Each brush of our 24 V motor slides in a sleeve that guides it and feeds it with current. There are four to a motor, 16,000 a year.

Measured from the motor's axis: the commutator's surface is at 24 mm. The brush is 12.85 x 7.85 mm and 18 mm long when new, and must still be guided after 10 mm of wear. At 55.7 mm a contact disc, 19 mm across, is screwed down hard on the sleeve's outer end and takes 10 A from it. A phenolic holder, 24.8 mm across, surrounds the sleeve from 38.5 to 55.5 mm and must keep it from being pushed inward. Leads carrying up to 20.5 A are soldered to the sleeve at 32 to 35 mm.

Brass C260 conducts, solders easily and comes as drawn rectangular tube, so the sleeve is simply sawn to length and cross-drilled.

The inside is 13 x 8 mm, which gives the brush 0.15 mm of play. It is 30 mm long, from the contact disc at 55.7 mm down to 25.7 mm, and clears the commutator by 1.7 mm. A new brush is guided over 16 mm of its length, and over 6 mm after 10 mm of wear.

The 1 mm walls give 46 mm2 of metal, so 10 A is hardly a load. The lower 12.8 mm stand free of the holder and take the solder joints.

A smooth tube could be pushed through the holder by the disc. A 3 mm hole through both broad walls, 7 mm from the outer end, fills with phenolic when the holder is moulded round the sleeve, and these two plugs take the thrust.

CAD program (CadQuery, mm):

```python
"""Brush sleeve; z = 0 is its outer end, 55.7 mm from the motor's axis, and +Z points away from the axis."""

import cadquery as cq

BRUSH = (13, 8, 18)
SLEEVE_WALL = 1
SLEEVE_L = 30
SLEEVE_KEY_D = 3
SLEEVE_KEY_Z = -7
SLEEVE = (BRUSH[0] + 2 * SLEEVE_WALL, BRUSH[1] + 2 * SLEEVE_WALL)

sleeve = (
    cq.Workplane("XY")
    .rect(*SLEEVE)
    .rect(*BRUSH[:2])
    .extrude(-SLEEVE_L)
)

# the holder's phenolic fills these holes and takes the contact disc's thrust
keys = (
    cq.Workplane("XZ", origin=(0, 0, SLEEVE_KEY_Z))
    .circle(SLEEVE_KEY_D / 2)
    .extrude(SLEEVE[1], both=True)
)

result = sleeve.cut(keys)
```
